The rotor head of a 5 kg helicopter stands on this hub. Datum: mast axis, z = 0 at the hub's foot.

- Mast: 10 mm, its top at z 20, held by a 4 mm cross bolt at z 11 along x. Torque peaks at 12.5 N m.
- Two 2 mm guide pins hang down at y ±7.2.
- Flybar seesaw: an 11.1 mm square bar along x at z 36. It teeters about y on two 3 x 7 x 3 bearings and must be stopped a little beyond 20 degrees.
- Yoke: 16 mm bore, from z 53 to 82, with a 4 mm spring pin along x at z 58. An M5 screw from above pulls it down with 6 kN.
- Blade spindle: 8 mm, along y at z 68. It passes through and rocks up to 6 degrees.

It works outdoors in oil mist. We need 1,500 a year.

Everything stacks on one axis, so the hub is turned from bar, then milled and drilled. The 6 kN pull on a cut-away post calls for 7075-T6.

The foot is 19 mm outside, bored 10.03 mm to z 21. The body widens to 22 mm round the seesaw. Its window is 11.7 mm wide and 21.1 mm high, and the ends stop the bar at about 22 degrees. A 7.02 mm bore across it takes both pivot bearings.

At z 53 a shoulder carries the yoke, and a 15.97 mm post runs up through it to z 81.5. That is 0.5 mm short of the yoke's top, so the screw clamps the yoke and not the post. A 1.2 mm fillet eases the post's root. The spindle's hole is 10 mm, for its rocking. It leaves 52 mm² of post, where 6 kN gives about 116 MPa. The M5 thread above it holds over 8.5 mm.

The part in CadQuery (millimetres):

```python
"""Centre hub."""

import cadquery as cq

MAST_D = 10
FLYBAR_Z = 386
SPINDLE_Z = 418
LEAD = 0.3  # chamfer of turned edges and of seats
SIDES = (-1, 1)  # left, right

PRESS = 0.01
BOND = 0.02
PIVOT_D = 7 + BOND  # the seat of the seesaw's two pivot bearings
YOKE_PIN = (4, 20)

MAST_TOP = 370
HUB_BOLT_Z = 361
CROSS_BOLT_D = 4

PHASE_PIN_Y = 7.2
HUB_Z, HUB_D, HUB_FOOT_D, YOKE_LOW, YOKE_TOP = 350, 22, 19, -15, 14
YOKE_D, POST_D, POST_FILLET, YOKE_PIN_Z = 21, 16, 1.2, SPINDLE_Z - 10
SEESAW_W = 11.112
HUB_WINDOW = (SEESAW_W + 0.6, 21.1)  # its ends stop the seesaw
HUB_SHOULDER = SPINDLE_Z + YOKE_LOW - HUB_Z
POST_TOP, POST_FIT = SPINDLE_Z + YOKE_TOP - 0.5 - HUB_Z, POST_D - 0.03

foot_r, post_r, bore_r = HUB_FOOT_D / 2, POST_FIT / 2, (MAST_D + 0.03) / 2
bore_top = MAST_TOP - HUB_Z + 1

hub = (
    cq.Workplane("XZ")
    .moveTo(bore_r + LEAD, 0)
    .lineTo(foot_r - LEAD, 0)
    .lineTo(foot_r, LEAD)
    .lineTo(foot_r, 20)
    .lineTo(HUB_D / 2, 23)
    .lineTo(HUB_D / 2, 49)
    .lineTo(YOKE_D / 2, HUB_SHOULDER)
    .lineTo(post_r + POST_FILLET, HUB_SHOULDER)
    .tangentArcPoint((post_r, HUB_SHOULDER + POST_FILLET), relative=False)
    .lineTo(post_r, POST_TOP - LEAD)
    .lineTo(post_r - LEAD, POST_TOP)
    .lineTo(0, POST_TOP)
    .lineTo(0, bore_top)
    .lineTo(bore_r, bore_top)
    .lineTo(bore_r, LEAD)
    .close()
    .revolve(360, (0, 0, 0), (0, 1, 0))
)

# the seesaw's window and the seat of its pivot bearings
window = (
    cq.Workplane("YZ", origin=(0, 0, FLYBAR_Z - HUB_Z))
    .rect(*HUB_WINDOW)
    .extrude(HUB_D, both=True)
    .edges("|X")
    .fillet(1.6)
)
seat = cq.Workplane("XZ", origin=(0, 0, FLYBAR_Z - HUB_Z)).circle(PIVOT_D / 2).extrude(HUB_D, both=True)

# cross holes: mast bolt, yoke pin and spindle
bolt_hole = cq.Workplane("YZ", origin=(0, 0, HUB_BOLT_Z - HUB_Z)).circle((CROSS_BOLT_D + 0.1) / 2).extrude(HUB_D, both=True)
yoke_pin_hole = cq.Workplane("YZ", origin=(0, 0, YOKE_PIN_Z - HUB_Z)).circle(YOKE_PIN[0] / 2).extrude(HUB_D, both=True)
spindle_hole = cq.Workplane("XZ", origin=(0, 0, SPINDLE_Z - HUB_Z)).circle(10 / 2).extrude(HUB_D, both=True)

hub = hub.cut(window).cut(seat).cut(bolt_hole).cut(yoke_pin_hole).cut(spindle_hole)

# tapped hole in the top of the post, down into the spindle's hole
hub = hub.faces(">Z").workplane(origin=(0, 0, 0)).hole(5, 9.5)

# reamed holes for the phase pins
pin_d = 2 - 2 * PRESS
hub = (
    hub.faces("<Z")
    .workplane(origin=(0, 0, 0))
    .pushPoints([(0, side * PHASE_PIN_Y) for side in SIDES])
    .cskHole(pin_d, pin_d + 2 * LEAD, 90, depth=7)
)

result = hub
```
